Background: a sliding knife in a tree felling head has a rib along each side, which guides it and holds its blade. Design the right one. Distances run back from the cutting edge, sideways from the knife's middle, and up from mid-height.

- Bronze rails leave a channel 47 mm high, with its side face at 141.5 mm. With the knife home they run from 76 to 476 mm; the stroke is 260 mm forwards.
- The blade's side is 9 mm thick, from 12 to 3 mm below mid-height. It reaches out to 128.4 mm and back to 275 mm.
- A carrier 46 mm high pushes the knife. It lies from 212 to 307 mm, and its end face is at 124.5 mm. That face has two M10 threads: one 238 mm back and 10 mm up, the other 291 mm back at mid-height.
- A stem of 230 mm passes inside the rib.
- The front runs between two plates 50 mm apart.
- Chips and grit are everywhere. 60 a year.

At full stroke the rails begin 336 mm behind the edge. A 560 mm rib still has 224 mm in them, which keeps the knife straight at the end of the cut.

The rib is 20 mm thick, from 121 to 141 mm, so a full stem has 6 mm to spare. Its height of 46 mm leaves 0.5 mm at each rail. I laser-cut it from 450 HB wear plate because it slides among grit, then mill the running edges and grooves.

The blade's groove is 9.4 mm high and 8 mm deep, and leaves 12 mm of steel behind it. The carrier sits in a cross slot 3.5 mm deep and 95.1 mm long, so the slot takes thrust and the two countersunk M10 screws don't. Groove and slot are sized from the outer face, which runs in the rails.

The nose tapers to 18 mm high, which leads it between the two plates.

The model, in CadQuery:

```python
"""Right knife rib. x runs back from the cutting edge, y up from mid-height, and z outwards from the inner face, which is 121 mm from the knife's middle."""

import cadquery as cq

BLADE_T = 10
BLADE_L = 275
BLADE_Z = -13
RIB_T = 20
RIB_H = 46
RIB_L = 560
GROOVE = 8
KEY_DEEP = 3.5
TONGUE_T = 9
CARRIER_TIP = 212
CARRIER_REAR = 307
RIB_SCREWS = [(238, 10), (291, 0)]  # x and y


def clearance(m):
    return {8: 9, 10: 11, 12: 13.5}[m]


SEAT_Z = BLADE_Z + BLADE_T
GROOVE_W, GROOVE_Z, GROOVE_END = TONGUE_T + 0.4, SEAT_Z - TONGUE_T / 2, BLADE_L + 2
KEY_W, KEY_Y = CARRIER_REAR - CARRIER_TIP + 0.1, (CARRIER_TIP + CARRIER_REAR) / 2

rib = (
    cq.Workplane("XY")
    .polyline([
        (0, BLADE_Z - 4),
        (40, -RIB_H / 2),
        (RIB_L, -RIB_H / 2),
        (RIB_L, RIB_H / 2),
        (56, RIB_H / 2),
        (0, SEAT_Z + 4),
    ])
    .close()
    .extrude(RIB_T)
    .edges(cq.selectors.NearestToPointSelector((40, -RIB_H / 2, RIB_T / 2)))
    .fillet(60)
    .edges("|Z and >X")
    .fillet(6)
    .edges(cq.selectors.NearestToPointSelector((56, RIB_H / 2, RIB_T / 2)))
    .fillet(130)
)

# holds the blade's side
groove = (
    cq.Workplane("XY")
    .center(0, GROOVE_Z)
    .slot2D(2 * GROOVE_END + GROOVE_W, GROOVE_W)
    .extrude(GROOVE)
)

# keys the carrier, so that the screws bear no thrust
key = cq.Workplane("XY").box(KEY_W, RIB_H, 2 * KEY_DEEP).translate((KEY_Y, 0, 0))

result = (
    rib.cut(groove)
    .cut(key)
    .copyWorkplane(cq.Workplane("XY", origin=(0, 0, RIB_T)))
    .pushPoints(RIB_SCREWS)
    .cskHole(clearance(10), 2 * 1.12 * 10, 90)  # for ISO 10642
)
```
